- Closes the end of a fixed sleeve inside a turning hub. It must clamp the inner rings of the sleeve's two ball bearings.
- Datum: the sleeve's end face. The outer bearing's inner ring, of 25 mm bore, stands 1 mm proud of it. The shielded gap begins at a diameter of about 27.3 mm.
- Behind the sleeve's 2.5 mm end wall sits a gearmotor with six M2 threads, 4 mm deep, on a 19 mm circle. The wall has 2.2 mm holes to match.
- The motor's 6 mm shaft comes through the middle with its key already fitted. The key reaches 3.8 mm from the axis.
- A turning part passes 3.5 mm above the datum.
- Load: 26 N along the axis, and 6 N m of bending carried by the bearings.
- Six needed a year.

The motor's six threads are already in the right place, so the same M2 screws hold both cap and motor. They pass 5.5 mm of cap, gap and wall and leave 2.5 mm of an 8 mm screw in the motor.

To clamp the rings, the cap must not touch the sleeve. A pilot of 24.96 mm enters the bearing's bore and stops 0.3 mm short of the sleeve's end. The 27 mm flange lands on the inner ring only and stays off the shield.

The flange is 2 mm thick, which leaves 0.5 mm below the turning part, so the screws are countersunk. Turned 7075 gives a strong seat under six heads in such a thin piece.

The 8.5 mm bore lets the cap slide over the shaft with its key in place, with 0.3 mm to spare at the key's corners.

CAD program (CadQuery, mm):

```python
"""Bearing cap. z runs outward from the centre of the robot's body; the datum, the sleeve's end face, lies at z = 76."""

import cadquery as cq

MOTOR_CIRCLE = 19
SLEEVE_D = 27
SLEEVE_END = 76
ROOT_BEARING = (25, 32, 4)  # 6705: bore, outside, width
ROOT_BEARINGS_AT = (59, 73)
CAP_SEAT, CAP_T, CAP_BORE = ROOT_BEARINGS_AT[1] + ROOT_BEARING[2], 2, 8.5
CAP_FROM = SLEEVE_END + 0.3  # the cap stays off the sleeve, so that it clamps the inner rings
PILOT_PLAY = 0.04
CLEARANCE = {2: 2.2, 2.5: 2.7, 3: 3.4, 6: 6.6}
SUNK_HEAD = 2.24  # ISO 10642, times the thread

CAP_PILOT_R = (ROOT_BEARING[0] - PILOT_PLAY) / 2


def make_bearing_cap():
    return (
        cq.Workplane("XY", origin=(0, 0, CAP_FROM))
        .circle(CAP_PILOT_R)
        .extrude(CAP_SEAT - CAP_FROM)
        .faces("<Z")
        .edges()
        .chamfer(0.1)
        .faces(">Z")
        .workplane()
        .circle(SLEEVE_D / 2)
        .extrude(CAP_T)
        .faces(">Z")
        .workplane()
        .hole(CAP_BORE)
        .faces(">Z")
        .workplane()
        .polarArray(MOTOR_CIRCLE / 2, 30, 360, 6)
        .cskHole(CLEARANCE[2], round(SUNK_HEAD * 2, 2), 90)
    )


result = make_bearing_cap()
```
